Air in a server duct escapes through the empty room above a bank of memory modules. This part fills that room.

1. It hangs under a flat, 2 mm thick panel. The datum is a point on the panel's underside, over the bank's middle; x runs along the modules.
2. Two snap rivets hold it, through 3.2 mm holes in the panel at (5, −9.25) and (−5, 9.25) mm. They grip 2.1 to 3 mm in all, and their shanks end 2.5 mm below the panel.
3. The bank is 40 mm wide, and its top lies 40.5 mm below the panel. The part must touch it, with less than 1 N.
4. The panel slides 6 mm along the modules during fitting.
5. The modules must stay visible. UL 94 V-0, lasting 80 °C.
6. 20,000 a year, at very low cost.

Touching the modules with under 1 N calls for something soft, and seeing them rules out foam. A closed loop of clear V-0 polycarbonate film does both. It is 36 mm wide, 0.25 mm thick and 44.5 mm high, so the modules squeeze it by 4 mm. Ring bending gives about 0.3 N. Rolling the film to a 22 mm radius strains it by only 0.6%.

Both ends are fixed, so the air cannot unroll it. Each end is 17.5 mm wide, just under half the strip, and the two pass each other at the top with a 1 mm gap. Each therefore lies flat against the panel as a single layer, and the rivets grip 2.25 mm. The round loop leaves room for their shanks.

The blank is a strip about 159 mm long with two 3.2 mm holes. A steel-rule die cuts it in one stroke, and it is then bent into a full turn.

The part in CadQuery (millimetres):

```python
"""Wide baffle."""

import math

import cadquery as cq

FILM, LOOP_R = 0.25, 22
WIDE_W = 36
LAP_L, LAP_ANGLE, LAP_GAP = 10, 30, 1  # the strip's ends are half as wide, and pass each other at the top
RIVET_X, RIVET_HOLE_D = 5, 3.2  # a nylon snap rivet, pushed in from above, holds each end to the panel


def rivet_places(width):
    """A baffle's two rivets, from the top of its loop."""
    return [(way * RIVET_X, -way * (width + LAP_GAP) / 4) for way in (1, -1)]


def loop_point(r, angle):
    """A point in XZ at radius r of the loop, its angle taken from the top towards +x."""
    a = math.radians(angle)
    return r * math.sin(a), r * math.cos(a) - LOOP_R - FILM


width = WIDE_W

lap_w = (width - LAP_GAP) / 2
outer_r = LOOP_R + FILM

baffle = (
    cq.Workplane("XZ")
    .moveTo(*loop_point(outer_r, LAP_ANGLE))
    .threePointArc(loop_point(outer_r, 180), loop_point(outer_r, -LAP_ANGLE))
    .lineTo(*loop_point(LOOP_R, -LAP_ANGLE))
    .threePointArc(loop_point(LOOP_R, 180), loop_point(LOOP_R, LAP_ANGLE))
    .close()
    .extrude(width / 2, both=True)
)

for way, (_, y) in zip((1, -1), rivet_places(width)):
    end = (
        cq.Workplane("XZ", origin=(0, y, 0))
        .moveTo(way * LAP_L, 0)
        .lineTo(0, 0)
        .threePointArc(loop_point(outer_r, -way * LAP_ANGLE / 2), loop_point(outer_r, -way * LAP_ANGLE))
        .lineTo(*loop_point(LOOP_R, -way * LAP_ANGLE))
        .threePointArc(loop_point(LOOP_R, -way * LAP_ANGLE / 2), (0, -FILM))
        .lineTo(way * LAP_L, -FILM)
        .close()
        .extrude(lap_w / 2, both=True)
    )
    baffle = baffle.union(end)

rivet_holes = cq.Workplane("XY").pushPoints(rivet_places(width)).circle(RIVET_HOLE_D / 2).extrude(-FILM)

result = baffle.cut(rivet_holes)
```
